A joint shell slides along a busway's top rail, less than 1 mm clear of it, and must be stopped 5 mm short of an M4 × 8 button-head screw with a push of 250 N. From that screw's axis and the rail's flat top, the rail runs level from 6 mm inward to 7 mm outward, slopes down to 10.5 mm out and 4 mm below, runs level to 12.5 mm, and slopes again to 16 mm out and 7.5 mm below, where it meets the housing's roof. Before it reaches the screw, the shell passes over an end flange that is level with the rail's top out to 30 mm outward, so it stays above that level. The screw is the only fixing, and passes through 2 mm of rail into a steel thread; 16 mm is free above the rail. With four on each length, 40,000 a year are wanted, in view and in the housing's white.

With one screw, a flat block could turn under an off-centre push. So the lug is a saddle that follows the rail's steps down to the roof, and the rail's flanks keep it square. The shell, which has come over the flange, meets only what stands above the rail's top: at least 1.5 − 1 = 0.5 mm high and about 13 mm wide. There 250 N presses with less than 40 MPa, which the aluminium bears easily.

This stepped shape suits die casting in aluminium A380 at 40,000 a year. The wall is 1.5 to 1.6 mm, narrowing to 0.75 mm at the foot, open toward the core, and stands proud of the shell's clearance. Powder coat matches the housing.

The lug is 10 mm long and centred on the screw, so its face stands 5 mm ahead of the axis. The hole is 4.5 mm. The 8 mm screw has 8 − 1.5 − 2 = 4.5 mm left for the thread, and 250 N shears it at only 28 MPa.

CAD program (CadQuery, mm):

```python
"""Stop lug. A saddle on the rail, which stops the joint shell as it is pushed on."""

import cadquery as cq

ROOF_Z = 46
RAIL_Z = 53.5
LEDGE_Z = 49.5
LIP_X = 22
RAIL = [(35, RAIL_Z), (38.5, LEDGE_Z), (40.5, LEDGE_Z), (44, ROOF_Z)]  # the stepped outer flank of a hanger rail
LUG_X = 28
LUG_L = 10
LUG_T = 1.5
LUG_HOLE = 4.5

seat = [(x - LUG_X, z - RAIL_Z) for x, z in [(LIP_X + 1, RAIL_Z), *RAIL]]
back = [(x + LUG_T / 2, z + LUG_T) for x, z in seat]
lug = (
    cq.Workplane("XZ")
    .polyline([*seat, (back[-1][0], seat[-1][1]), *back[:0:-1], (seat[0][0], LUG_T)])
    .close()
    .extrude(LUG_L / 2, both=True)
    .faces(">Z")
    .workplane(origin=(0, 0, 0))
    .hole(LUG_HOLE)
)

result = lug
```
